One side of a robot arm's shoulder is carried by its gear. The other turns on a ball bearing, and I need the journal for it, fixed to the outer cheek.

Distances run along the joint's axis from the arm's middle plane. The bearing, bore 90 and 8 wide, sits in the arm from 40 to 48; its outer ring is bonded in. The cheek begins at 49 and has a 94 H7 bore. Its outer seat is at 58, a spot face 114 across and 1.5 deep in the floor of a wider pocket that opens at 70, with six M5 threads on a 104 circle, every 60° from the horizontal.

A circuit board 75 across turns with the arm at 41.8 to 43.4, inside the journal, and its plugs and cable need the way out. The journal goes in last, from outside, and must come out again for service. At launch it may carry 1.6 kN. 8 a year.

The board decides the shape: it spins inside the journal, so the journal is a short tube. An 83 mm bore leaves 4 mm round the board and still gives 3.5 mm of wall under the bearing.

From the inside out there are three steps. The journal, 90.012 across, fills the bearing from 40 to 48. A neck of 93.96 centres the part in the cheek's bore and its shoulder stops the bearing's inner ring. A flange, 113 across and 5 thick, lies on the seat at 58 with six 5.5 mm holes.

The load is small: 1,600 N over 90 × 8 mm presses the journal with 2.2 MPa, and 14 mm of overhang bends it to about 1 MPa. So 6061-T6, turned from bar with all diameters in one clamping, is enough.

The fit is a compromise. With 0.012 of interference the journal can be drawn out by hand tools, but normal turning scatter could use that up, so each one is measured.

A plain flange would give those tools no hold: it lies 7 mm down in the pocket, flat on the seat, with no edge to get behind. So the flange has two M5 threads right through, opposite each other on the 104 circle and midway between screw holes. With the six fixing screws out, two M5 × 16 screws in these threads press on the cheek's seat and push the journal out by up to 11 mm, which clears the 8 mm bearing.

CAD program (FreeCAD, mm):

```python
"""Shoulder trunnion. The hollow journal opposite a drive; z is the distance from the arm's middle plane."""

import math
import FreeCAD as App
import Part
from FreeCAD import Vector

CLEARANCE = {3: 3.4, 4: 4.5, 5: 5.5, 6: 6.6, 8: 9, 10: 11}
SLIP = 0.04  # off a spigot's diameter, in an H7 bore
K5 = 0.012  # on a shaft, for a ball bearing
BARREL_HALF = 48

# The fork of the shoulder joint, in distances from its middle plane, with the trunnion that lies opposite the drive.
gap = BARREL_HALF + 1
floor = 58
bearing = (90, 106, 8)
neck = 94
flange = 113
pcd = 104
m = 5
count = 6
link = gap - 1  # half the width of the link between the cheeks


def polar(r, angle):
    return r * math.cos(math.radians(angle)), r * math.sin(math.radians(angle))


def circle_of(pcd, count, start=0):
    return [polar(pcd / 2, start + 360 * k / count) for k in range(count)]


def rod(d, z0, z1, at):
    return [Part.makeCylinder(d / 2, z1 - z0, Vector(x, y, z0)) for x, y in at]


def turned(outline, edge):
    """A solid of revolution about z from counterclockwise (diameter, z) corners; its square outer edges are chamfered."""
    points = [Vector(d / 2, 0, z) for d, z in outline]
    broken = []
    for before, p, after in zip(points[-1:] + points, points, points[1:] + points[:1]):
        a, b = before - p, after - p
        square = a.cross(b).y > 0 and abs(a.dot(b)) < 1e-6
        if square:
            a.normalize()
            b.normalize()
            broken += [p + a * edge, p + b * edge]
        else:
            broken.append(p)
    profile = Part.Face(Part.makePolygon(broken + broken[:1]))
    return profile.revolve(Vector(0, 0, 0), Vector(0, 0, 1), 360)


TRUNNION_T = 5

d, _, width = bearing
tip, top = link - width, floor + TRUNNION_T
trunnion = turned([(d - 7, tip), (d + K5, tip), (d + K5, link), (neck - SLIP, link), (neck - SLIP, floor), (flange, floor), (flange, top), (d - 7, top)], 0.4)
screws = rod(CLEARANCE[m], floor - 1, top + 1, circle_of(pcd, count, 90 - 180 / count))
jacks = rod(m, floor - 1, top + 1, circle_of(pcd, 2, 90))  # threads for two screws that press on the cheek's seat and push the journal out

result = trunnion.cut(screws + jacks)
Part.show(result)
```
